- The stiff sole plate inside a walking robot's shoe. It carries the ankle's bracket and spreads the load to a rubber sole.
- Datum: below the ankle's centre, y rearward, x sideways. The plate's top lies 50 mm below the ankle, and the ground 68 mm below it.
- Above: a bracket 34 mm wide, from y −36 to 42, with four M5 threads at x ±11, y ±14. The screws come from below, and nothing may stand out under the plate.
- The shoe's upper has two 4 mm pegs at x ±27, y −100.
- The shoe reaches from y −184 to 78. It is 116 mm wide at y −112 and 92 at the ankle.
- Load: the whole robot, 540 N, on the plate's front edge.
- Dry indoor floors. Left and right are alike. 1,000 a year.

A flat plate does this job, so it is cut by water jet from 8 mm 7075-T6, its holes are drilled in a jig, and it is anodised. No milling of the outline is needed. A laser would leave fine cracks along the edges of this alloy, and every step would work to open them.

The outline is 224 mm long and 80 at its widest, over the ball of the foot, and narrows to a round heel of 30 mm radius. It is symmetrical, so one piece serves both feet.

With 540 N on the front edge, the plate bends most where the bracket ends, 128 mm behind. It is about 71 mm wide there: 540 × 128 / (71 × 8² / 6) = 91 MPa, against a yield near 500. That leaves room for landings.

Toward the toe the moment is smaller, so a 44 mm round window takes out weight. Beside it the stress is still only about 70 MPa. The M5 holes are countersunk from below, which keeps the underside flat for the sole, and the peg holes are reamed to 4 mm.

The part in CadQuery (millimetres):

```python
"""Foot plate."""

import math
import cadquery as cq

CLEAR = {2: 2.4, 2.5: 2.9, 3: 3.4, 4: 4.5, 5: 5.5, 6: 6.6, 8: 9}

PEG = 4
FOOT_PLATE = (-58, -50)
HEEL_SCREWS = [(x, y) for x in (-11, 11) for y in (-14, 14)]
FOOT_PLATE_OUTLINE = [(-128, 36), (-92, 40), (30, 30)]  # circles on the Y axis: y, radius
FOOT_PLATE_WINDOWS, SHOE_PEGS = [(0, -126, 22)], [(-27, -100), (27, -100)]


def tangent(a, b):
    """The ends of the line that touches two circles (y, radius) on their +X side."""
    (ya, ra), (yb, rb) = a, b
    angle = math.asin((ra - rb) / (yb - ya))
    return [(r * math.cos(angle), y + r * math.sin(angle)) for y, r in (a, b)]


def opposite(point):
    return (-point[0], point[1])


thick = FOOT_PLATE[1] - FOOT_PLATE[0]
toe, ball, heel = FOOT_PLATE_OUTLINE
p0, p1 = tangent(toe, ball)
p2, p3 = tangent(ball, heel)

part = (
    cq.Workplane("XY", origin=(0, 0, FOOT_PLATE[0]))
    .moveTo(*p0)
    .lineTo(*p1)
    .threePointArc((ball[1], ball[0]), p2)
    .lineTo(*p3)
    .threePointArc((0, heel[0] + heel[1]), opposite(p3))
    .lineTo(*opposite(p2))
    .threePointArc((-ball[1], ball[0]), opposite(p1))
    .lineTo(*opposite(p0))
    .threePointArc((0, toe[0] - toe[1]), p0)
    .close()
    .extrude(thick)
)

for x, y, radius in FOOT_PLATE_WINDOWS:
    part = part.cut(
        cq.Workplane("XY", origin=(x, y, FOOT_PLATE[0])).circle(radius).extrude(thick)
    )

# Clearance holes for ISO 10642 heads.
screw = 5
part = (
    part.faces("<Z")
    .workplane(origin=(0, 0, FOOT_PLATE[0]))
    .pushPoints(HEEL_SCREWS)
    .cskHole(CLEAR[screw], 2.24 * screw, 90)
)

part = (
    part.faces(">Z")
    .workplane(origin=(0, 0, FOOT_PLATE[1]))
    .pushPoints(SHOE_PEGS)
    .hole(PEG)
)

result = part
```
